This panel covers the front of the right thigh on a standing android whose legs are fixed.

Datum: the floor under the robot's middle; x to her right, y forward, z up.

- Leg tube: 35 mm in diameter, upright at (134, -16) from z 620.
- Rear panel: meets this one at y -16. Its thread-forming screws, size 2.9 and 16 mm long, point forward from heads at y -22, at x 110 and 158, z 700 and 850.
- Knee cover: reaches up inside to z 655, where it spans x 99 to 174 and comes forward to y 30. Its kneecap, up to z 624, must stay in view.
- Hip cover: its lower edge passes (x, z) (76, 976), (114, 942), (152, 912) and (182, 900).
- Pelvis: turns above and sweeps a radius of 42 at z 830, 72 at z 862, 96 at z 920 and 108 at z 985.

The only load is its own weight and handling. We need 40 a year.

The panel's edges answer to four neighbours, and 40 a year will not pay for a tool. I print it in PA12 with 3 mm walls, turned to lie across the printer's chamber, then smooth and spray it.

The lower edge stands at about z 629 in front, just above the kneecap, and drops toward the side. The upper edge runs 4 mm below the hip cover. At the inner thigh I cut away the pelvis's whole sweep.

Two half saddles at z 700 and 850 hold the tube, each on a 3 mm rib. They end 0.8 mm in front of the tube's axis plane, so that tightening grips the tube. The blind pilots are 2.3 mm wide; each screw holds over 9 mm, and 8 mm of saddle remains in front of the hole.

A scored line, 3 mm wide and 1.4 mm deep, runs down the front. A shallow channel takes the parting on the outside.

The model, in build123d:

```python
"""Right thigh front. The left one is modelled first, from the same origin on the floor but with x to her left and y backward; it is then turned to lie across the printer's chamber, and mirrored."""

import math
from bisect import bisect
from functools import cache
from itertools import accumulate
from build123d import *

X, Y, Z = Vector(1, 0, 0), Vector(0, 1, 0), Vector(0, 0, 1)
CUT, KEEP = Mode.SUBTRACT, Mode.INTERSECT
FAR = 600


def sin(degrees):
    return math.sin(math.radians(degrees))


def cos(degrees):
    return math.cos(math.radians(degrees))


WALL = 3  # printed shells
SEAM = 1.6  # gap between two shells
CLEAR = {2: 2.4, 2.2: 2.6, 2.5: 2.9, 2.9: 3.4, 3: 3.4, 4: 4.5, 5: 5.5, 6: 6.6, 8: 9}  # screw: its clearance hole
SINK = {2: 4.5, 2.2: 5.2, 2.5: 5.5, 2.9: 7, 3: 6.5, 4: 8, 6: 11}  # screw: its counterbore
PILOT = {2.2: 1.7, 2.9: 2.3}  # thread-forming screws in nylon
ANKLE = (203, 46)
HIP_X = 134
HIP_Y = 16
ANKLE_SEAM = [(-60, 166), (22, 160), (50, 136), (62, 124), (130, 122)]
SHIN_ROWS = [(112, 171, 235, 7, 87, 2.3), (168, 173, 233, 13, 80, 2.2), (215, 170, 230, 13, 79, 2.2), (295, 155, 223, 6, 82, (2, 2.2)), (385, 134, 220, -14, 88, (1.8, 2.3)),
             (455, 116, 210, -32, 85, (1.75, 2.4)), (520, 103, 197, -51, 74, (1.8, 2.6)), (576, 97, 191, -64, 66, (1.9, 2.6))]
SHIN_TOP = [(-120, 570), (-40, 564), (20, 541), (34, 547), (120, 535)]
KNEE_ROWS = [(522, 114, 180, -18, 56, 2.4), (545, 106, 183, -32, 59, 2.6), (580, 103, 181, -40, 58, (2.2, 2.6)), (615, 100, 178, -40, 57, (2.2, 2.6)), (655, 99, 174, -30, 57, 2.4)]
KNEECAP, KNEECAP_RISE = [(132, 574), (150, 574), (155, 624), (123, 624)], 3  # x, z
THIGH_ROWS = [(562, 95, 188, -42, 66, 2.5), (630, 88, 187, -47, 68, 2.4), (700, 76, 189, -54, 75, 2.3), (770, 63, 191, -62, 84, 2.3), (840, 52, 193, -68, 93, 2.3),
              (900, 48, 194, -71, 98, 2.3), (985, 52, 188, -70, 99, 2.3)]
THIGH_BOTTOM = [(-120, 634), (-28, 628), (6, 596), (28, 574), (120, 568)]
HIP_SEAM = [(40, 984), (76, 972), (114, 938), (152, 908), (182, 896), (260, 894)]  # x, z
WAIST_ROOM = [(0, 830), (42, 830), (72, 862), (96, 920), (108, 985), (111, 1010), (111, 1200), (0, 1200)]  # r, z: what the turning pelvis sweeps
TUBE_D = 35
TUBE_Z = (116, 200, 610, 1061)  # foot, the two bends, hip
PEG_D = 6.3
SADDLES = {"knee": (565,), "shin": (350, 480), "thigh": (700, 850)}
SADDLE_SCREWS = [(-24, 6, 0), (24, 6, 0)]
KNEE_FACET = ((144, -57, 538), (0, -1, 0.12))
THIGH_LINE = [(92, 640), (100, 690), (108, 740), (108, 790), (100, 835), (90, 870)]
SIDE_SEAM = (6, 1.5)  # width and depth of the channel down the outside of thigh and shin
NESTED = {"shin": Rot(35, 35, 0), "knee": Rot(0, 0, 0), "thigh": Rot(35, 35, 0)}  # the long shells lie across the printer's chamber


def facing(at, way, x=None):
    """A place whose z axis points along way."""
    way = Vector(way).normalized()
    return Plane(Vector(at), x or (X - way * way.X if abs(way.X) < 0.9 else Y - way * way.Y), way).location


def peg(at, way, d, length):
    return Solid.make_cylinder(d / 2, length, Plane(Vector(at), z_dir=Vector(way)))


def bore(spots, way, d, depth):
    """Holes that run from each spot along way."""
    add([peg(at, way, d, depth) for at in spots], mode=CUT)


def prism(axis, points, span=(-FAR, FAR), radius=0):
    """An outline drawn out along "x" (points are y, z), "y" (x, z) or "z" (x, y)."""
    plane, way = {"x": (Plane.YZ, X), "y": (Plane.XZ, Y), "z": (Plane.XY, Z)}[axis]
    face = Face(Wire.make_polygon([plane.from_local_coords(p) + way * span[0] for p in points]))
    return Solid.extrude(face.fillet_2d(radius, face.vertices()) if radius else face, way * (span[1] - span[0]))


def turned(profile):
    """The revolved solid of a closed (r, z) outline."""
    return Solid.revolve(Face(Wire.make_polygon([(r, 0, z) for r, z in profile])), 360, Axis.Z)


def through(table, at):
    """A smooth curve through the rows of table, by their first number, that never overshoots them."""
    k = min(max(bisect([r[0] for r in table], at) - 1, 0), len(table) - 2)
    rate = lambda i: [(v - u) / (table[i + 1][0] - table[i][0]) for u, v in zip(table[i], table[i + 1])]
    slope = lambda i: [2 * p * q / (p + q) if p * q > 0 else 0 for p, q in zip(rate(max(i - 1, 0)), rate(min(i, len(table) - 2)))]
    h = table[k + 1][0] - table[k][0]
    t = min(max((at - table[k][0]) / h, 0), 1)
    return [(1 + 2 * t) * (1 - t) ** 2 * a + t * (1 - t) ** 2 * h * p + t * t * (3 - 2 * t) * b + t * t * (t - 1) * h * q
            for a, b, p, q in zip(table[k], table[k + 1], slope(k), slope(k + 1))][1:]


def section(z, x0, x1, y0, y1, n_front, n_back, mid, count, crowd):
    """Points round a full oval at height z; crowd sets them closer at the front."""
    fine = []
    for k in range(361):
        n, depth = (n_back, y1 - mid) if cos(k) > 0 else (n_front, y0 - mid)
        fine.append(Vector((x0 + x1) / 2 - (x1 - x0) / 2 * math.copysign(abs(sin(k)) ** (2 / n), sin(k)), mid + depth * abs(cos(k)) ** (2 / n), z))
    run = [0, *accumulate((b - a).length for a, b in zip(fine, fine[1:]))]
    shares = [(k + 0.5) / count for k in range(count)]
    spots = [(bisect(run, s := run[-1] * (t + crowd * sin(360 * t) / math.tau)) - 1, s) for t in shares]
    return [fine[i] + (fine[i + 1] - fine[i]) * ((s - run[i]) / (run[i + 1] - run[i])) for i, s in spots]


def lofted(rings):
    return Solid.make_loft([Wire([Edge.make_spline(r, periodic=True, parameters=list(range(len(r) + 1)))]) for r in rings])


def hull(rows, wall=0.0, relief=None, count=20, levels=18, crowd=0.0, ends=(-1, -1), pace=lambda z: 1):
    """A smooth solid along z through rows (z, x0, x1, y0, y1, fullness or (front, back), widest y).
    With wall it is the room inside, which stops short of each end by ends. relief moves the surface's points; pace(z) sets the sections closer."""
    rows = [(*r[:5], *(r[5] if isinstance(r[5], tuple) else (r[5], r[5])), r[6] if len(r) > 6 else (r[3] + r[4]) / 2) for r in rows]
    if wall:
        near = [(rows[max(k - 1, 0)], rows[min(k + 1, len(rows) - 1)]) for k in range(len(rows))]
        inward = lambda k, i: wall * min(math.hypot(1, (near[k][1][i] - near[k][0][i]) / (near[k][1][0] - near[k][0][0])), 2.5) * (1 if i % 2 else -1)
        rows = [(r[0], *(r[i] + inward(k, i) for i in range(1, 5)), *r[5:]) for k, r in enumerate(rows)]
        rows[0], rows[-1] = (rows[0][0] + ends[0], *rows[0][1:]), (rows[-1][0] - ends[1], *rows[-1][1:])
    steps = [math.hypot(b[0] - a[0], max(abs(v - u) for u, v in zip(a[1:5], b[1:5]))) * pace((a[0] + b[0]) / 2) for a, b in zip(rows, rows[1:])]
    table = [(s, *r) for s, r in zip([0, *accumulate(steps)], rows)]
    rings = [section(*through(table, table[-1][0] * k / (levels - 1)), count, crowd) for k in range(levels)]
    return lofted([[relief(p) for p in r] for r in rings] if relief else rings)


def beyond(line, axis, way=1, gap=0.0):
    """All that lies above (1) or below (-1) a line of (across, z) points seen along axis."""
    return prism(axis, [*((u, z - way * gap) for u, z in line), (line[-1][0], way * 3000), (line[0][0], way * 3000)])


def strip(line, wide):
    """The outline of a narrow seam along a line."""
    return [*((u - wide / 2, z) for u, z in line), *((u + wide / 2, z) for u, z in reversed(line))]


def wells(seats, way, d):
    """Screw holes in a printed piece: the head bears at each seat, and the screw points along way."""
    bore(seats, way, CLEAR[d], 14)
    bore(seats, -Vector(way), SINK[d], 90)


def tube_at(z):
    """The frame of the left leg tube at a height."""
    low, high = Vector(*ANKLE, TUBE_Z[1]), Vector(HIP_X, HIP_Y, TUBE_Z[2])
    return facing(low + (high - low) * ((z - low.Z) / (high.Z - low.Z)), high - low) if z < high.Z else Pos(HIP_X, HIP_Y, z)


@cache
def leg_shell(limb):
    """A leg's shell before it is parted, with the saddles that grip the tube."""
    rows = {"shin": SHIN_ROWS, "knee": KNEE_ROWS, "thigh": THIGH_ROWS}[limb]
    outer, room = hull(rows), hull(rows, WALL)
    if limb == "shin":
        outer, room = (s.split(Plane(KNEE_FACET[0], z_dir=KNEE_FACET[1]).offset(-w), Keep.BOTTOM) for s, w in ((outer, 0), (room, WALL)))
    with BuildPart() as saddles:
        with Locations(*map(tube_at, SADDLES[limb])):
            Box(60, 42, 12)
            Box(WALL, 240, 12)
    with BuildPart() as shell:
        add(outer)
        add(room - saddles.part, mode=CUT)
        with Locations(*map(tube_at, SADDLES[limb])):
            Cylinder(TUBE_D / 2, 14, mode=CUT)
        if limb != "knee":
            add(Solid.make_box(200, SIDE_SEAM[0], 1200, Plane(tube_at(SADDLES[limb][0]) * Pos(0, -SIDE_SEAM[0] / 2, -600))) - hull(rows, SIDE_SEAM[1]), mode=CUT)
        if limb == "knee":
            add((prism("y", KNEECAP, (-200, 0), 4) & hull(rows, -KNEECAP_RISE)) - hull(rows, WALL / 2))
        if limb == "shin":
            add([beyond(SHIN_TOP, "x"), beyond(ANKLE_SEAM, "x", -1, SEAM)], mode=CUT)
        if limb == "thigh":
            add([beyond(THIGH_BOTTOM, "x", -1), beyond(HIP_SEAM, "y"), turned(WAIST_ROOM)], mode=CUT)
            add(prism("y", strip(THIGH_LINE, 3), (-200, 0)) - hull(rows, 1.4), mode=CUT)
    return shell.part


def leg_half(limb, way):
    """The front (-1) or back (1) half of a left leg's shell."""
    with BuildPart() as half:
        add(leg_shell(limb))
        with Locations(tube_at(SADDLES[limb][0]) * Pos(0, way * (SEAM / 2 + 100), 0)):
            Box(400, 200, 1200, mode=KEEP)
        for frame in map(tube_at, SADDLES[limb]):
            seats, inward = [spot(frame, at) for at in SADDLE_SCREWS], heading(frame, -Y)
            wells(seats, inward, 2.9) if way > 0 else bore(seats, inward, PILOT[2.9], 19)
        if way > 0:
            add(peg(spot(frame, (0, TUBE_D / 2 + 1, 0)), inward, PEG_D, 5))
    return half.part


def nested(limb, shell):
    with BuildPart() as turned_shell:
        with Locations(NESTED[limb]):
            add(shell)
    return turned_shell.part


def make_left_thigh_front():
    return nested("thigh", leg_half("thigh", -1))


def spot(frame, at=(0, 0, 0)):
    return [round(v, 3) for v in (frame * Pos(*at)).position]


def heading(frame, way):
    return [round(v, 6) for v in (frame * Pos(*Vector(way).normalized())).position - frame.position]


piece = make_left_thigh_front()

with BuildPart() as twin:
    add(piece)
    mirror(about=Plane.XZ, mode=Mode.REPLACE)

result = twin.part
```
